- Bears the lower edge of the fabric bellows round a couch's scissor lift.
- Datum: turntable axis x = 0, couch middle y = 0, floor z = 0.
- Bellows: lower edge 936 × 386 outside, from x = 437 to 1,373, bonded at z = 150.
- Steel foot flanks: inner faces at y = ±216; their tops rise above z = 144 from x = 498 rearward.
- A step plate ends at x = 422 in front. The foot's rear wall begins at about x = 1,400.
- Must pass: lift parts to y = ±170; support posts from x = 455 and back to 1,340; a brake and its bracket back to x = 1,368.
- Load: the fabric's weight and an occasional shoe against the edge.
- Indoors, mopped floor. 15 a year.

The bellows needs a flat ledge, and the lift needs nearly all the room inside it. A plain ring of 6 mm S235 gives both: 965 × 432 mm outside, cut from plate, welded between the foot's flanks and painted with them. It ties the flanks together as well.

The opening is 923 × 366 mm with 10 mm corners. At the sides it leaves 13 mm to the moving lift parts, in front 8 mm to the nearest post, and behind 2 mm to the brake's bracket.

Those limits fix the bonding ledge. Measured inward from the bellows' outer edge it is 10 mm wide in front and at the sides, but only 3 mm at the rear, so the fabric must be placed with care there.

The flanks are too low ahead of x = 498. The front 73 mm therefore stand free. The 22 mm strip there takes a 200 N nudge from a shoe, with 200 × 366/4/132 = 139 MPa, but not a person's weight.

CAD program (CadQuery, mm):

```python
"""Bellows frame. Here z = 0 is its underside, which lies 144 above the floor; x and y are the brief's."""

import cadquery as cq


def box(x0, x1, y0, y1, z0, z1):
    return cq.Workplane("XY", origin=(x0, y0, z0)).box(x1 - x0, y1 - y0, z1 - z0, centered=False)


FOOT_HALF = 228
FLANK_T = 12
BELLOWS_X = (425, 1385)
BELLOWS_HALF = 205

frame_half = FOOT_HALF - FLANK_T
window_half = BELLOWS_HALF - 22

frame = box(BELLOWS_X[0], BELLOWS_X[1] + 5, -frame_half, frame_half, 0, 6)
window = box(BELLOWS_X[0] + 22, BELLOWS_X[1] - 15, -window_half, window_half, -1, 100).edges("|Z").fillet(10)

result = frame.cut(window)
```
